Warm air from a braking resistor leaves through the bowed front of a yard carrier. This cover stands in the opening there. Heights are from the ground; widths are along the bow from the middle of the air duct, inward meaning toward the carrier's centre.

The front's outer face has a radius of 9400 mm. The opening runs from 366 mm inward to 380 mm outward, and its top is at 1120 mm. Its lower edge climbs from 878 mm at the inner end to 948 mm at the outer, with a soft bend at about 900 mm, 40 mm outward. Behind lies a rolled backing screen, 4 mm in from the outer face, which keeps fingers out and holds this cover. The duct's mouth is 660 x 170 mm, centred at 1008 mm.

500 m³/h must pass, 36 K above the outside air. Expect rain and knocks. 12 a year.

At twelve a year a pressed grille is out of the question. I laser-cut it flat from 4 mm S235 and roll it to the 9400 mm bow, so that its face continues the front's. It is welded to the backing screen.

The plate is 730 mm long and keeps 8 mm from the opening all round, so no edge has to be fitted.

Seven upright slots, 46 mm wide, lie within the duct's mouth. They all start at 1080 mm. Their lengths fall from 145 mm at the inner end to 95 mm at the outer, following the rising lower edge. Together they open about 0.036 m², so 500 m³/h passes them at about 4 m/s on average. The bars between them are 51.5 mm wide and stand up to knocks. The slots can be this wide because the screen behind keeps fingers out.

The model, in CadQuery:

```python
"""Left grille, as seen from in front of the carrier.

x = 0 is the carrier's centreline, z = 0 the ground, and the bow's foremost point lies at y = -2955.
The middle of the air duct is 2.5 degrees round the bow toward -x, so inward is +x.
"""

import cadquery as cq

DECK_Z = 1223
DECK_T = 10
SKIN = 4
BOW_R = 9400
FASCIA_TIP = 2955
FASCIA_Z = 765
FRAME_Z = DECK_Z - DECK_T
GRILLE_ANGLE, GRILLE_TOP, SLOT_W, SLOT_PITCH, SLOT_TOP = 2.5, 1112, 46, 97.5, 1080
SLOT_LENGTHS = (145, 138, 130, 122, 113, 104, 95)

# The centre of the bowed front
BOW_Y = BOW_R - FASCIA_TIP
BOW_AXIS = (0, BOW_Y, 0), (0, BOW_Y, 1)


def bow_shell(low, high, half_angle):
    """A plate rolled to the bow, centred on x = 0."""
    return (
        cq.Workplane("YZ")
        .moveTo(-FASCIA_TIP, low)
        .rect(SKIN, high - low, centered=False)
        .revolve(2 * half_angle, (BOW_Y, 0), (BOW_Y, 1))
        .rotate(*BOW_AXIS, -half_angle)
    )


def grille_outline():
    corners = [(358, GRILLE_TOP), (358, 886), (-40, 908), (-372, 956), (-372, GRILLE_TOP)]
    face = (
        cq.Sketch()
        .polygon(corners + corners[:1])
        .vertices(cq.selectors.NearestToPointSelector((-40, 908, 0))).fillet(2000)
        .reset()
        .vertices(">X").fillet(20)
        .reset()
        .vertices("<X").fillet(72)
        .reset()
    )
    return cq.Workplane("XZ", origin=(0, 40 - FASCIA_TIP, 0)).placeSketch(face).extrude(80)


def grille_slots(width):
    slots = cq.Workplane("XZ", origin=(0, 40 - FASCIA_TIP, 0))
    for i, length in enumerate(SLOT_LENGTHS):
        slots = slots.moveTo((3 - i) * SLOT_PITCH, SLOT_TOP - length / 2).slot2D(length, width, 90)
    return slots.extrude(80)


# Made at the middle of the bow, then turned round it into place
result = (
    bow_shell(FASCIA_Z, FRAME_Z, GRILLE_ANGLE)
    .intersect(grille_outline())
    .cut(grille_slots(SLOT_W))
    .rotate(*BOW_AXIS, -GRILLE_ANGLE)
)
```
